- Narrows the open top of a robot's turret on one side, over the cables in its well.
- Datum: a flat cast face sloping at 20°; x runs down the slope to the rear and y across it, from the turret's vertical axis. The face ends in a ridge at y 0 and is used on the -y side.
- Seen from above, the well's mouth is a circle of 78 mm radius about x 0, y -18, and the turret's outer wall has a radius of 114 mm. On the face, the wall leaves this arc at x -45, y -106, runs straight to x -123, y -76, and goes on along the shoulder at y -76 to x -161.
- M6 threads in the face: x -136, y -60 and x 95, y -42.
- Keep free: an M12 lifting eye at x -144, y -28, with a 30 mm collar; a cable box from x 87 on, with its side at y -10.
- Welding spatter; no load. 300 a year.

Nothing loads this piece, so a flat blank of 2 mm DC01 is enough, laser-cut and held by two M6 screws in 6.6 mm holes.

It stays at y -20 and below. There it lies on one half of the sloping face, clear of the ridge, and 10 mm off the cable box. The outer edge follows the turret's wall in an arc and stays just inside it. The inner edge is another arc, which reaches 12 mm over the well's mouth at the middle.

The front end is stepped. Its notch leaves 20 mm from the centre of the lifting thread to the sheet, so the eye's 15 mm collar radius seats on the casting and the cover can stay on while the robot is lifted.

CAD program (build123d, mm):

```python
"""Turret cover."""

from build123d import *

CLEAR = {3: 3.4, 4: 4.5, 5: 5.5, 6: 6.6, 8: 9, 10: 11, 12: 13.5}
TURRET_COVER, TURRET_COVER_SCREWS = 2, [(-136, -60), (95, -42)]


def with_holes(face, *holes):
    """A flat outline less (diameter, points) holes."""
    with BuildSketch() as sketch:
        add(face)
        for d, points in holes:
            with Locations(*points):
                Circle(d / 2, mode=Mode.SUBTRACT)
    return sketch.face()


def turret_cover_flat():
    """It follows the near wall of the turret, from the shoulder to the conduit box, and narrows the mouth of the well."""
    with BuildSketch() as flat:
        with BuildLine():
            wall = ThreePointArc((-45, -104), (52, -101), (116, -20))
            mouth = ThreePointArc((80, -20), (0, -84), (-80, -20))
            Line(wall @ 1, mouth @ 0)
            FilletPolyline(mouth @ 1, (-120, -20), (-120, -47), (-148, -47), (-148, -74), (-122, -74), wall @ 0, radius=12)
        make_face()
    face = flat.face()
    return with_holes(face if face.normal_at().Z > 0 else -face, (CLEAR[6], TURRET_COVER_SCREWS))


with BuildPart() as cover:
    extrude(turret_cover_flat(), TURRET_COVER)

result = cover.part
```
